Six hexacopter arms are clamped between a circuit board and this bottom plate. Datum: craft's centre, x aft, in mm, mirrored in y.
- Motor axes and arm headings: (-163.5, 153.5) 120°; (0, 185) 65°; (124, 79.5) 20°. Each arm has M3 screws 116 inboard, 7 to each side, and 128 inboard. They are driven from above with no tool below.
- Screws in the board stay reachable from below, heads 5.7 across: (-125.5, 24.5), (-52.5, 52), (19, 23.5), and squares of 30.5 and 45 about x = -59.
- A battery 34 wide hangs below on a 20 mm strap at x = 2.
- Two 4 mm leads come down at (-30, ±7). They must not chafe, nor pull on their joints.
- Landing: 27 N up and 13.5 N outward on a foot 68 below the arm, 27.5 inboard of a front or rear motor.
- Low price matters; 1,500 a year.

Price points to phenolic laminate, but the landing load rules it out. The plate is glass-epoxy laminate, 1.5 mm thick, drilled and routed in one set-up without a tool to pay for.

The screws must tighten with nobody holding a nut, so the eighteen arm holes are 4.2 mm, for knurled press nuts. Holes of 7 mm let a key and a 5.7 mm head through to the board's other screws.

The strap slots are 22 x 3.5 mm. Their inner edges lie 18.75 mm from the centre line, 1.75 mm outside the battery. The leads pass 7 mm holes, sized for rubber grommets. A pair of short slots at y = 47 takes a cable tie, which catches any tug on the leads.

Lobes reach out under the arm roots, with large radii between them, and two windows save mass.

The landing load decides the sheet. In phenolic laminate I estimate 100 MPa at the scallop beside a rear arm, against the 50 MPa that I allow that material: hard landings could crack the plate there. Glass-epoxy costs more and adds some 12 g (27.4 cm³ at 1.85 instead of 1.4 g/cm³), but it is strong enough at the same thickness. It is about three times as stiff, so it takes more of the bending from the board, which is 1.6 mm glass-epoxy: at worst 100 x (1.5³ + 3 x 1.6³) / (1.5³ + 1.6³) = 210 MPa, against a bending strength of about 340 MPa. That meets the landing load with a factor of 1.6.

The model, in CadQuery:

```python
"""Lower plate."""

import math
import cadquery as cq

PLATE_T = 1.5  # glass-epoxy laminate; phenolic could crack in a hard landing
SPAN = 370
FRONT = (-163.5, 153.5, 120)
MIDDLE = (0, SPAN / 2, 65)
REAR = (124, 79.5, 20)
ROOT_X, ROOT_HALF = -109, 12.6  # where the arm leaves the board
HEEL_R = 6
ARM_SCREWS = [(-116, 7), (-116, -7), (-128, 0)]
HUB_NOSE = [(-150.5, 10, 6), (-142.5, 27, 1.5), (-122, 29, 22)]
HUB_FRONT_SCALLOP = (-73, 60.5, 25)
HUB_REAR_SCALLOP = (-32.5, 36, 27)
HUB_CORNER_R = 1.5
HUB_END_X = 31
BOARD_TAIL = [(HUB_END_X, 15.5, 2), (63, 20.5, 4), (70, 16.5, 4), (72.5, 0, 50)]
HUB_WINDOWS = [(-109.5, 22, 21, 5), (6, 24, 25, 6)]  # x, length, width, corner cut
WINDOW_R = 2
STANDOFFS = [(-125.5, 24.5), (-52.5, 52), (19, 23.5)]
CONTROLLER_X, CONTROLLER_PATTERNS = -59, (30.5, 45)  # the two standard flight controller squares
LEAD_PAD = (-30, 7)
STRAP_AT, STRAP_SLOT = (2, 20.5), (22, 3.5)
KEY_HOLE = 7  # reaches the lower screws of the standoffs and of a flight controller
GROMMET_HOLE = 7
RELIEF_AT, RELIEF_SLOT = (LEAD_PAD[0], 47, 90), (4.5, 2.2)  # where a cable tie holds the leads, well beside the battery, and their heading
TIE_T = 1
NUT_HOLE = 4.2
LEAD_D = 4


def both_sides(rows):
    """The right side's (x, y) or (x, y, heading), then the left side's."""
    return [*rows, *[(x, *[-v for v in rest]) for x, *rest in rows if rest[0]]]


def on_arm(station, along, across):
    x, y, heading = station
    c, s = math.cos(math.radians(heading)), math.sin(math.radians(heading))
    return x + along * c - across * s, y + along * s + across * c


def rounded_outline(half):
    """A sketch that is symmetric about x, from the corners (x, y, radius) of its +y half."""
    corners = [*[(x, -y, r) for x, y, r in half if y], *reversed(half)]
    points = [corner[:2] for corner in corners]
    outline = cq.Sketch().polygon([*points, points[0]])
    for x, y, r in corners:
        outline = outline.reset().vertices(cq.selectors.NearestToPointSelector((x, y, 0))).fillet(r)
    return outline.reset()


def window(x, length, width, cut):
    return (
        cq.Workplane("XY")
        .center(x, 0)
        .rect(length, width)
        .extrude(PLATE_T)
        .edges("|Z")
        .chamfer(cut)
        .edges("|Z")
        .fillet(WINDOW_R)
    )


def hub_outline(tail):
    front, middle, rear = ([(*on_arm(station, ROOT_X, side * ROOT_HALF), HUB_CORNER_R) for side in (1, -1)] for station in (FRONT, MIDDLE, REAR))
    return rounded_outline([*HUB_NOSE, *front, HUB_FRONT_SCALLOP, *middle, HUB_REAR_SCALLOP, rear[0], *tail])


STATIONS = both_sides([FRONT, MIDDLE, REAR])
ARM_SCREW_SPOTS = [on_arm(station, *screw) for station in STATIONS for screw in ARM_SCREWS]
STANDOFF_SPOTS = both_sides(STANDOFFS)
CONTROLLER_SPOTS = both_sides([(CONTROLLER_X + way * side / 2, side / 2) for side in CONTROLLER_PATTERNS for way in (-1, 1)])
LEAD_SPOTS = both_sides([LEAD_PAD])
RELIEF_X, RELIEF_Y, RELIEF_HEADING = RELIEF_AT
RELIEF_SPOTS = [(RELIEF_X + way * (LEAD_D + TIE_T / 2), RELIEF_Y) for way in (-1, 1)]

plate = cq.Workplane("XY").placeSketch(hub_outline([(*BOARD_TAIL[0][:2], HEEL_R)])).extrude(PLATE_T)
for sizes in HUB_WINDOWS:
    plate = plate.cut(window(*sizes))

result = (
    plate.faces(">Z")
    .workplane(origin=(0, 0, PLATE_T))
    .pushPoints(ARM_SCREW_SPOTS)
    .hole(NUT_HOLE)
    .pushPoints([*STANDOFF_SPOTS, *CONTROLLER_SPOTS])
    .hole(KEY_HOLE)
    .pushPoints(both_sides([STRAP_AT]))
    .slot2D(*STRAP_SLOT)
    .cutThruAll()
    .pushPoints(LEAD_SPOTS)
    .hole(GROMMET_HOLE)
    .pushPoints(RELIEF_SPOTS)
    .slot2D(*RELIEF_SLOT, RELIEF_HEADING)
    .cutThruAll()
)
```
